Make the housing of a bench-lathe tailstock, 500 a year, for a bed 75 mm wide with a 15.875 mm slot; it carries a 12.67 mm spindle 89 mm above the bed under 1 kN end thrust, amid swarf and coolant. In millimetres forward from its barrel's rear face, it takes a 23.9 wheel collar in the first 5, under a ring on four M4 screws (38 circle); a 7.97 key from the far side at 55, its head seated 20 from the axis, with an M4 set screw from above at 15.5 from the axis; a level drift at 77 to 94; a 6 vertical pin at 117, 32 beyond the axis and seated 10 above it; and an M6 lock screw from above at 123. A 9.95 clamp shaft lies 41 above the bed, its 18 head on a 20 wave washer at 31, its far-side 8 bar at 19, leaning 25° forward, swinging +55° to −35°, its far-side M5 screw at 80, seated 20 out; it lifts a 15.9 bolt at 59 with 5.3 kN.

Bed, spindle and clamp meet in one piece with many bosses, so I cast it in iron. It lies on its side in the sand, parted on the middle plane, with 1.5 degrees of draft and no cores.

The foot is 63.5 × 95 mm. Its tongue is 15.85 mm wide, for 0.025 mm of play, and is cut away for 20 mm round the draw bolt. The column narrows upward to save iron, yet about 4 mm remains on each side at the top of the bolt's 16 mm hole.

A 36 mm gap parts the barrel, so that a drift and oil reach the spindle. Each bearing is bored from its own end, then both are reamed in line to 12.7 mm. Sole and tongue are finished last, from that bore, which ties the axis to the bed.

The rear flange is 50 mm across to carry the ring's screws. A notch round the clamp shaft's head stops the bar at both ends of its quarter turn.

The part in CadQuery (millimetres):

```python
"""Body: y runs forward from the foot's rear end, 7 mm behind the barrel's rear face, z up from the sole, and x toward the far side."""

from math import comb, cos, radians, sin, tan
import cadquery as cq

SMALL_CHAMFER = 0.5
CENTRE_H = 89
DRAFT, BLEND, BOSS_BLEND = 1.5, 3, 1.5
FOOT_W, FOOT_L, FOOT_T = 63.5, 95, 7.5
FOOT_CORNER, FOOT_EDGE = 3, 1.2
TONGUE_W, TONGUE_H = 15.85, 3  # runs in a 5/8 inch bed slot, with 0.025 of play
TONGUE_GAP = 20  # the tongue is cut away round the draw bolt
RIB = 8  # half width of the rib that sweeps up from the toe
RIB_PULL = [1, 8, 25.03558, 44.14232, 59.26597, 44.14232, 25.03558, 8, 1]  # gives the rib's middle control point a weight of 1.5
COLUMN = [  # control rows: z, half width, rear of the rib, its length, front, front radius
    (FOOT_T - 0.2, FOOT_W / 2 - 0.65, 1, 3, FOOT_L - 0.7, 2.5),  # starts inside the foot's rounded edge
    (10, 27, 30, 55, 94, 3),
    (28, 7, 48, 10, 87, 6),
    (66, 14, 44, 12, 122, 8),
    (82, 9, 28, 10, 130, 7),
]
BARREL_D, BARREL_FRONT = 29, 144
GAP_FRONT, GAP_EDGE = 111, 2  # a gap parts the barrel into two bearings
GAP_L, GAP_FLOOR, GAP_CORNER = 36, 72, 12  # here the spindle is oiled, and a drift reaches its slot
BARREL_REAR, FLANGE_D, FLANGE_T = 7, 50, 7.5
SEAT_D, SEAT_L = 24, 5  # the wheel's collar runs in it
BOSS_Y, BOSS_D, BOSS_H, BOSS_TAPER = 130, 14, 19, 5
EAR_Y, EAR_W, EAR_T, EAR_RISE, EAR_CORNER = 122, 30, 16, 6, 4
EAR_L, EAR_REACH, EAR_HOLE, EAR_SEAT = 41, 32, 6, 4  # the ear's end, for an accessory lever feed that isn't made here
PAD_X, PAD_D, PAD_TAPER = 20, 16, 10  # pads for the key and the clamp shaft's M5 screw
OIL_D = 2.5  # oil holes to the wheel's collar and to the eccentric
BORE = 12.7
SCREWS = 4
SCREW_R = 19
SCREW_D = 4
LOCK_THREAD = 6
PEG_Y = 62
PEG_HOLE = 8
PEG_NECK_Z = 4.5
SET_D = 4
KEY_Y = 87
KEY_THREAD = 5
BAR_D = 8
BAR_SHUT = -35  # the arm swings a quarter turn up from here, between the walls of a notch in the clamp boss
CAM_H, CAM_BORE, CAM_BOSS_Y, CAM_BOSS_D = 41, 10, 28, 30
CAM_SEAT_Y, CAM_SEAT_D = 38, 21
CAM_L = 55
BOLT_Y, BOLT_HOLE = 66, 16
EYE_TOP = 12
PAD_PLACES = [(PEG_Y, CENTRE_H), (KEY_Y, CAM_H)]
CAM_BORE_L = CAM_L + 1
BOLT_HOLE_L = CAM_H + EYE_TOP + 2
OIL_Y, OIL_H = BARREL_REAR + SEAT_L / 2, CAM_H + EYE_TOP
EAR_HOLE_Y, SET_X = (GAP_FRONT + EAR_Y + EAR_W / 2) / 2, PAD_X - PEG_NECK_Z


def crowned(z):
    """A workplane that falls toward +x by the draft."""
    return cq.Workplane("XY").transformed(offset=(0, 0, z), rotate=(0, DRAFT, 0))


def half_plan(width, corner):
    """The +x half of the outline of foot or tongue, with draft on its ends."""
    lean = width / 2 * tan(radians(DRAFT))
    return (
        cq.Sketch()
        .polygon([(0, 0), (width / 2, lean), (width / 2, FOOT_L - lean), (0, FOOT_L), (0, 0)])
        .vertices(">X")
        .fillet(corner)
    )


def rib_poles(points):
    """The poles of the rib's Bezier curve, from its five control points."""
    return [
        tuple(
            middle
            + sum(
                comb(4, k) * RIB_PULL[j - k] * (point[axis] - middle)
                for k, point in enumerate(points)
                if 0 <= j - k < len(RIB_PULL)
            )
            / comb(12, j)
            for axis, middle in enumerate(points[2])
        )
        for j in range(13)
    ]


def column_section(t):
    """The half section at t = 0 (foot) to 1 (barrel) of the Bezier curve that the COLUMN rows control."""
    z, half, rear, length, front, corner = (
        sum(comb(4, k) * t**k * (1 - t) ** (4 - k) * v for k, v in enumerate(sizes)) for sizes in zip(*COLUMN)
    )
    shoulder, side = rear + 0.75 * length, rear + length
    turn = radians(90 - DRAFT)
    # Centre of the front corner's arc
    x = half - corner
    y = front - half * tan(radians(DRAFT)) - corner * tan(turn / 2)
    return (
        crowned(z)
        .bezier(rib_poles([(0, rear), (RIB, rear), (RIB, shoulder), (half, shoulder), (half, side)]))
        # The straight side, its control point near the rib so that the loft's pace follows the rib
        .bezier([(half, side), (half, side + (y - side) / 4), (half, y)])
        .threePointArc(
            (x + corner * cos(turn / 2), y + corner * sin(turn / 2)),
            (x + corner * cos(turn), y + corner * sin(turn)),
        )
        .lineTo(0, front)
        .close()
        .val()
    )


def rounded_block(y, z, width, height, corner, length, draft):
    """A block with rounded corners that runs from x = 0 toward +x and narrows by the draft."""
    inset = length * tan(radians(draft))
    root = cq.Sketch().rect(width, height).vertices().fillet(corner)
    end = cq.Sketch().rect(width - 2 * inset, height - 2 * inset).vertices().fillet(corner - inset)
    return (
        cq.Workplane("YZ", origin=(0, y, z))
        .placeSketch(root, end.moved(cq.Location(cq.Vector(0, 0, length))))
        .loft()
    )


def round_boss(plane, origin, d, length, taper):
    """A round boss that widens from its end down to its root."""
    return (
        cq.Workplane(plane, origin=origin)
        .circle(d / 2)
        .workplane(offset=-length)
        .circle(d / 2 + length * tan(radians(taper)))
        .loft()
    )


def drill(plane, origin, d, depth):
    """A round cutter that goes down from its place."""
    return cq.Workplane(plane, origin=origin).circle(d / 2).extrude(-depth)


def seams(body, *parts):
    """The edges of the body where the surfaces of its parts meet."""
    old = cq.Compound.makeCompound([edge for part in parts for edge in part.edges().vals()])
    return body.edges().filter(
        lambda edge: old.distance(cq.Vertex.makeVertex(*edge.positionAt(0.4).toTuple())) > 0.001
    )


def body_casting():
    """The body's outside, parted at x = 0."""
    radius, flange = BARREL_D / 2, BARREL_REAR + FLANGE_T
    # Foot, tongue and column
    body = (
        cq.Workplane("XY")
        .placeSketch(half_plan(FOOT_W, FOOT_CORNER))
        .extrude(2 * FOOT_T)
        .cut(crowned(FOOT_T).rect(4 * FOOT_W, 4 * FOOT_L).extrude(2 * FOOT_T))
        .faces(">Z")
        .edges("not <X")
        .fillet(FOOT_EDGE)
        .union(cq.Workplane("XY").placeSketch(half_plan(TONGUE_W, SMALL_CHAMFER)).extrude(-TONGUE_H))
        .union(cq.Workplane(obj=cq.Solid.makeLoft([column_section(k / 10) for k in range(11)])))
        .mirror("YZ", union=True)
    )
    # Barrel with its rear flange
    profile = (
        cq.Sketch()
        .polygon([
            (0, BARREL_REAR), (0, BARREL_FRONT), (-radius, BARREL_FRONT), (-radius, flange + 1),
            (-FLANGE_D / 2, flange), (-FLANGE_D / 2, BARREL_REAR), (0, BARREL_REAR),
        ])
        .vertices("not(<Y or >X)")
        .fillet(BLEND)
    )
    barrel = cq.Workplane("XY", origin=(0, 0, CENTRE_H)).placeSketch(profile).revolve(360, (0, 0, 0), (0, 1, 0))
    joined = body.union(barrel)
    body = seams(joined, body, barrel).fillet(BLEND)
    # Ear, and the gap between the bearings
    ear = rounded_block(EAR_Y, CENTRE_H + EAR_RISE, EAR_W, EAR_T, EAR_CORNER, EAR_L, DRAFT)
    joined = body.union(ear)
    body = seams(joined, body, ear).add(joined.faces(">X").edges()).fillet(BLEND)
    gap = rounded_block(
        GAP_FRONT - GAP_L / 2, GAP_FLOOR + CENTRE_H / 2, GAP_L, CENTRE_H, GAP_CORNER, FOOT_W, -DRAFT
    ).mirror("YZ", union=True)
    parted = body.cut(gap)
    body = seams(parted, body, gap).filter(lambda edge: abs(edge.Center().x) > 0.01).fillet(GAP_EDGE)
    # Lock boss, clamp boss and pads
    lock = round_boss("XY", (0, BOSS_Y, CENTRE_H + BOSS_H), BOSS_D, BOSS_H / 2, BOSS_TAPER)
    joined = body.union(lock)
    body = seams(joined, body, lock).add(joined.edges(">Z")).fillet(BOSS_BLEND)
    profile = (
        cq.Sketch()
        .polygon([
            (0, CAM_BOSS_Y), (0, BOLT_Y), (-RIB, BOLT_Y), (-CAM_BOSS_D / 2, CAM_SEAT_Y),
            (-CAM_BOSS_D / 2, CAM_BOSS_Y + 1), (0, CAM_BOSS_Y),
        ])
        .vertices("<X")
        .fillet(BOSS_BLEND)
    )
    clamp = cq.Workplane("XY", origin=(0, 0, CAM_H)).placeSketch(profile).revolve(360, (0, 0, 0), (0, 1, 0))
    joined = body.union(clamp)
    body = seams(joined, body, clamp).fillet(BLEND)
    key_pad, screw_pad = (round_boss("YZ", (PAD_X, y, z), PAD_D, PAD_X / 2, PAD_TAPER) for y, z in PAD_PLACES)
    joined = body.union(key_pad).union(screw_pad)
    return seams(joined, body, key_pad, screw_pad).fillet(BOSS_BLEND)


body = body_casting()

# Spindle's bore, the wheel's seat and its oil hole
body = (
    body.cut(drill("XZ", (0, BARREL_REAR, CENTRE_H), BORE, BARREL_FRONT))
    .cut(drill("XZ", (0, BARREL_REAR, CENTRE_H), SEAT_D, SEAT_L))
    .cut(
        cq.Workplane("XZ", origin=(0, BARREL_REAR, CENTRE_H))
        .polarArray(SCREW_R, 180 / SCREWS, 360, SCREWS)
        .circle(SCREW_D / 2)
        .extrude(-(FLANGE_T + 2 * BLEND))
    )
    .cut(drill("XY", (0, OIL_Y, CENTRE_H + FLANGE_D / 2), OIL_D, FLANGE_D / 2))
)

# Clamp shaft's bore, the seat of its head, and the notch for the tommy bar
seat = cq.Workplane("XZ", origin=(0, CAM_SEAT_Y, CAM_H))
body = (
    body.cut(drill("XZ", (0, CAM_SEAT_Y, CAM_H), CAM_BORE, CAM_BORE_L))
    .cut(seat.circle(CAM_SEAT_D / 2).extrude(CAM_SEAT_Y - CAM_BOSS_Y))
    .cut(
        cq.Workplane("XZ", origin=(0, CAM_SEAT_Y, CAM_H))
        .transformed(rotate=(0, 0, BAR_SHUT))
        .moveTo(-BAR_D / 2, -BAR_D / 2)
        .rect(CAM_SEAT_D, CAM_SEAT_D, centered=False)
        .extrude(CAM_SEAT_Y - CAM_BOSS_Y)
    )
)

# Draw bolt's hole and its oil hole
body = (
    body.cut(cq.Workplane("XY", origin=(0, BOLT_Y, 0)).circle(BOLT_HOLE / 2).extrude(BOLT_HOLE_L))
    .cut(
        cq.Workplane("XY", origin=(0, BOLT_Y, -TONGUE_H))
        .box(FOOT_W, TONGUE_GAP, TONGUE_H, centered=(True, True, False))
    )
    .cut(drill("YZ", (PAD_X, BOLT_Y, OIL_H), OIL_D, PAD_X))
)

# Lock and ear
ear_seat = (EAR_REACH, EAR_HOLE_Y, CENTRE_H + EAR_RISE + EAR_SEAT)
body = (
    body.cut(drill("XY", (0, BOSS_Y, CENTRE_H + BOSS_H), LOCK_THREAD, BOSS_H))
    .cut(drill("XY", ear_seat, EAR_HOLE, EAR_T))
    .cut(
        cq.Workplane("XY", origin=ear_seat)
        .box(2 * (EAR_L - EAR_REACH), EAR_W, EAR_T, centered=(True, True, False))
    )
)

# Key with its set screw, and the clamp shaft's M5 screw
for (y, z), d in zip(PAD_PLACES, (PEG_HOLE, KEY_THREAD)):
    body = body.cut(drill("YZ", (PAD_X, y, z), d, PAD_X))
body = body.cut(drill("XY", (SET_X, PEG_Y, CENTRE_H + PAD_D), SET_D, PAD_D))

result = body
```
